A rover's rocker hangs outside the body, and its lever sits inside. This part joins them and turns on a fixed shaft. Distances are outward from the body's middle plane.

- Shaft: 14 mm in diameter up to 88, then 12 mm.
- Two bearings, 12 x 21 x 5 mm, start at 88 and 124. They go in from outside, with a spacer between.
- Lever: 8 mm thick, from 77 to 85. Its bore is 23 mm with two flats 21 mm apart. A bracket and a circlip end at 75.
- The part passes through a 26.2 mm opening in the body wall. A felt ring, 23.8 mm in bore, wipes it from 122 to 123.5.
- Rocker: seats on a 34 mm recess from 128 to 129, with four M2.5 screws on a 29 mm circle.
- Loads: 3 N m between lever and rocker; 34 N of wheel load acting at 205, when someone leans on the body.
- Four a year, in blown sand.

The wheel load hangs well outboard, so the bearings stand 36 mm apart between centres. The outer one then carries 34 x 114.5 / 36 = 108 N, which is little for its size.

It is turned from 6061 bar, 53 mm long. A 25 mm barrel passes the wall with 0.6 mm to spare all round and gives the felt a plain surface to wipe. The 34 mm flange begins at 124, just clear of the felt, and is 5 mm thick for the four M2.5 threads.

Both bearings enter from outside. The inner seat is 20.99 mm, a press fit. Beyond it the bore opens to 21.02 mm, so that the first bearing slides in freely and the outer one is bonded. The inner 12 mm of the bore is 17 mm wide, which clears the shaft and leaves a shoulder for the bearing. Two flats milled on the neck carry the lever's 3 N m.

The part in build123d (millimetres):

```python
"""Pivot sleeve. Turns on the cross tube. It carries the rocker outside the tub and, on two flats, the lever inside."""

from math import cos, radians, sin
from build123d import *

SLIP = 0.03  # off the shaft of a pilot
SLEEVE_GRIP = 0.01
BOND_PLAY = 0.02
LEAD = 0.3  # lead-in chamfers
PIVOT_BEARING = (12, 21, 5, 14.9)  # 6801
PIVOT_BEARING_X = (88, 124)
SLEEVE_D, SLEEVE_FLANGE_D, SLEEVE_PCD, SLEEVE_NECK, SLEEVE_FLATS = 25, 34, 29, (23, 17), 21
SLEEVE_END = PIVOT_BEARING_X[1] + PIVOT_BEARING[2]
LEVER_X = 77
LEVER_T = 8


def polar(r, angle):
    return r * cos(radians(angle)), r * sin(radians(angle))


def ring_of(pcd, count, start=0):
    return [polar(pcd / 2, start + 360 * k / count) for k in range(count)]


def outline(corners, plane=Plane.XY):
    return plane * Face(Wire.make_polygon([(*c, 0) for c in corners]))


def chamfered(corners):
    """A lathe profile of (diameter, z) corners as (radius, z); a third number is that corner's chamfer."""
    points = [Vector(c[0] / 2, c[1]) for c in corners]
    out = []
    for k, corner in enumerate(corners):
        beside = (points[k - 1], points[(k + 1) % len(points)])
        out += [points[k] + (p - points[k]).normalized() * corner[2] for p in beside] if len(corner) > 2 else [points[k]]
    return [(p.X, p.Y) for p in out]


def lathe_section(profile):
    """The half section of a turned piece, from its outside and its inside, each listed with z rising."""
    outside, inside = profile
    return outline(chamfered([*outside, *reversed(inside)]), Plane.XZ)


def rod(d, start, end):
    """A cylinder along z, between two heights."""
    return Solid.make_cylinder(d / 2, abs(end - start), Plane.XY.offset(min(start, end)))


def put(shape, places, mode=Mode.ADD):
    add([place * shape for place in places], mode=mode)


def from_x(origin, *lists):
    """Profiles given in distances from the middle plane, moved to the piece's own origin."""
    return tuple([(d, x - origin, *edge) for d, x, *edge in corners] for corners in lists)


SLEEVE_HOLES = ring_of(SLEEVE_PCD, 4, 45)
SLEEVE_X = LEVER_X - 1
SLEEVE_SEAT = PIVOT_BEARING[1] - SLEEVE_GRIP
SLEEVE_BORE, SEAT_END = PIVOT_BEARING[1] + BOND_PLAY, PIVOT_BEARING_X[0] + PIVOT_BEARING[2] + 1  # the inner bearing slides as far as its seat
SLEEVE_PROFILE = from_x(
    SLEEVE_X,
    [(SLEEVE_NECK[0] - SLIP, SLEEVE_X, 1), (SLEEVE_NECK[0] - SLIP, LEVER_X + LEVER_T), (SLEEVE_D, LEVER_X + LEVER_T, 0.5), (SLEEVE_D, PIVOT_BEARING_X[1]),
     (SLEEVE_FLANGE_D - SLIP, PIVOT_BEARING_X[1], LEAD), (SLEEVE_FLANGE_D - SLIP, SLEEVE_END, LEAD)],
    [(SLEEVE_NECK[1], SLEEVE_X, LEAD), (SLEEVE_NECK[1], PIVOT_BEARING_X[0]), (SLEEVE_SEAT, PIVOT_BEARING_X[0]), (SLEEVE_SEAT, SEAT_END),
     (SLEEVE_BORE, SEAT_END + 1), (SLEEVE_BORE, SLEEVE_END, LEAD)])
NECK_FLAT, NECK_L = (SLEEVE_FLATS - SLIP) / 2, LEVER_X + LEVER_T - SLEEVE_X

with BuildPart() as sleeve:
    revolve(lathe_section(SLEEVE_PROFILE), Axis.Z)
    with PolarLocations(NECK_FLAT, 2):
        Box(5, SLEEVE_D, NECK_L, align=(Align.MIN, Align.CENTER, Align.MIN), mode=Mode.SUBTRACT)
    put(rod(2.5, PIVOT_BEARING_X[1], SLEEVE_END), [Pos(*p, -SLEEVE_X) for p in SLEEVE_HOLES], Mode.SUBTRACT)  # M2.5

result = sleeve.part
```
